- Gives a prosthetic palm its grip on a held can.
- Datum: middle of the knuckle line; x across the hand, y toward the wrist, z out of the palm.
- Surface beneath: a printed cover, flat at z = 18 behind y = 24. In front of that it slopes down at 10.8°, and the ridge between is rounded to 10 mm.
- The cover's front edge is at y = 11. Its half-width grows from 30 mm there to 36.6 mm at y = 34, with front corners of 4 mm radius.
- Four screw heads, at (±22, 8) and (±22, 41), in recesses 4.7 mm across, stay reachable. The front two sit in bosses that jut from the cover's front edge.
- The can, 66 mm across, lies along x and touches near the ridge. It weighs 1.5 kg and must not slip.
- Dry, daily handling. Volume: 20 a year.

Friction is the whole job, so this is a rubber skin, 0.5 mm thick, with adhesive on its back. A thin sheet keeps the can close to the palm and bends over the 10 mm ridge without being moulded. At twenty a year it is simply cut from sheet.

The can touches near the ridge, so the pad reaches 12 mm down the slope and 12 mm along the flat, either side of the rounded part. Its front edge then falls at y = 11.3, just inside the cover's edge and 0.9 mm behind the front screw recesses, and its rear edge at y = 36.9, which is 1.7 mm short of the rear ones.

It is 58 mm wide, which leaves about 1 mm at the cover's narrow front. The corners are rounded to 3 mm, because a square corner is where a stuck pad starts to peel.

The part in CadQuery (millimetres):

```python
"""Palm pad. Lies flat along +Y from the origin, and runs over the cover's ridge down its ramp.

The origin is on the cover, where the ridge's rounding meets the flat: y = 24.9, z = 18 from the knuckle line.
"""

import math
import cadquery as cq

GRIP_T = 0.5
LID_RAMP = [(4, 14.2), (24, 18)]
LID_ROUND = 10
PALM_GRIP, PALM_GRIP_R = (58, 12, 12), 3  # width, and lengths on the ramp and on the flat
RAMP_ANGLE = math.degrees(math.atan2(LID_RAMP[1][1] - LID_RAMP[0][1], LID_RAMP[1][0] - LID_RAMP[0][0]))

width, ramp, flat = PALM_GRIP
ridge = (0, 0, -LID_ROUND), (1, 0, -LID_ROUND)

flat_pad = (
    cq.Workplane("XY")
    .box(width, flat, GRIP_T, centered=(True, False, False))
    .edges("|Z").edges(">Y")
    .fillet(PALM_GRIP_R)
)
ramp_pad = (
    cq.Workplane("XY")
    .box(width, ramp, GRIP_T, centered=(True, False, False))
    .edges("|Z").edges("<Y")
    .fillet(PALM_GRIP_R)
    .translate((0, -ramp, 0))
    .rotate(*ridge, RAMP_ANGLE)
)
ridge_pad = (
    cq.Workplane("XZ")
    .center(0, GRIP_T / 2)
    .rect(width, GRIP_T)
    .revolve(RAMP_ANGLE, (0, -LID_ROUND - GRIP_T / 2), (1, -LID_ROUND - GRIP_T / 2))
)

result = flat_pad.union(ridge_pad).union(ramp_pad)
```
